A TIG welding head hangs from a robot's wrist by a metal bracket, and the joint between bracket and head box must keep 200 A welding current and the high ignition voltage out of the arm, with at least 5 mm between metal of the two sides. Measured forward from the flange's axis and sideways from the middle, the bracket has 5.5 mm holes at (58, ±22) and (82, ±22) mm and 4 mm dowels at (70, ±12), and 10 mm holes right through at (58, 0) and (82, 0) for screws and a driver; the box has M5 threads at (58, 0), (82, 0) and (107, ±22) and dowels at (96, ±10). The joint bears 84 N m in peaks, the box may hang no more than 25 mm under the 68 mm wide bracket, and 300 are needed a year.

No screw may touch both sides, so the block has two sets of holes, each with its own pockets. The bracket's screws end in nuts in pockets from below; the box's screws have their heads in pockets from above. The block goes on the bracket first, with the washers for the box's screws already laid in; two of these screws then pass through the bracket's 10 mm holes.

Each pocket is 16 mm across and 14 mm deep and leaves an 8 mm web to clamp. That makes the block 22 mm thick. Neighbouring pockets keep 6 mm of laminate between them, and the ends of the bracket's screws stay about 6 mm from the box.

Phenolic laminate insulates and, unlike a soft plastic, keeps its preload well. At 6 kN a 15 mm washer presses on it with about 40 MPa. The 84 N m peak pulls each bracket screw with 84 / 0.024 / 2 = 1.75 kN, so the joint stays shut.

Blind 4 mm holes, 4.5 mm deep, take the dowels of each side. The block is milled from plate, 74 by 68 mm. Ignition voltage is still to be tested.

CAD program (CadQuery, mm):

```python
"""Head spacer."""

import cadquery as cq

CLEAR = {3: 3.4, 4: 4.5, 5: 5.5, 6: 6.6, 8: 9, 10: 11, 12: 13, 16: 18}  # ISO 273
DRILL_POINT = 0.3  # of the diameter, at 118 degrees


def grid(us, vs):
    return [(u, v) for u in us for v in vs]


def reamed_hole(d, depth):
    core, deep = round(d - 0.2, 1), depth + 1
    return (
        cq.Workplane("XZ")
        .polyline([
            (0, 0),
            (d / 2, 0),
            (d / 2, -depth),
            (core / 2, -depth),
            (core / 2, -deep),
            (0, -deep - DRILL_POINT * core),
        ])
        .close()
        .revolve(360, (0, 0, 0), (0, 1, 0))
        .val()
    )


DOWEL_D = 4
BRACKET_W, BRACKET_LOW, BOX_TOP = 68, -28, -50
SPACER_X0, SPACER_X1, SPACER_R = 45, 119, 2
SPACER_WEB, SPACER_POCKET = 8, 16
BRACKET_SCREWS = grid((58, 82), (-22, 22))
SPACER_SCREWS = grid((58, 82), (0,)) + grid((107,), (-22, 22))
BRACKET_DOWELS, BOX_DOWELS = grid((70,), (-12, 12)), grid((96,), (-10, 10))

height = BRACKET_LOW - BOX_TOP
pocket_depth = height - SPACER_WEB
dowel_hole = reamed_hole(DOWEL_D, 4.5)

body = (
    cq.Workplane("XY", origin=(0, 0, BOX_TOP))
    .center((SPACER_X0 + SPACER_X1) / 2, 0)
    .rect(SPACER_X1 - SPACER_X0, BRACKET_W)
    .extrude(height)
    .edges("|Z")
    .fillet(SPACER_R)
)

# Bracket side: screws into the box, dowels to the bracket
body = (
    body.faces(">Z")
    .workplane(origin=(0, 0, BRACKET_LOW))
    .pushPoints(SPACER_SCREWS)
    .cboreHole(CLEAR[5], SPACER_POCKET, pocket_depth)
)
body = (
    body.faces(">Z")
    .workplane(origin=(0, 0, BRACKET_LOW))
    .pushPoints(BRACKET_DOWELS)
    .cutEach(lambda loc: dowel_hole.moved(loc), True)
)

# Box side: pockets for the bracket screws' nuts, dowels to the box
body = (
    body.faces("<Z")
    .workplane(origin=(0, 0, BOX_TOP))
    .pushPoints(BRACKET_SCREWS)
    .cboreHole(CLEAR[5], SPACER_POCKET, pocket_depth)
)
body = (
    body.faces("<Z")
    .workplane(origin=(0, 0, BOX_TOP))
    .pushPoints(BOX_DOWELS)
    .cutEach(lambda loc: dowel_hole.moved(loc), True)
)

result = body
```
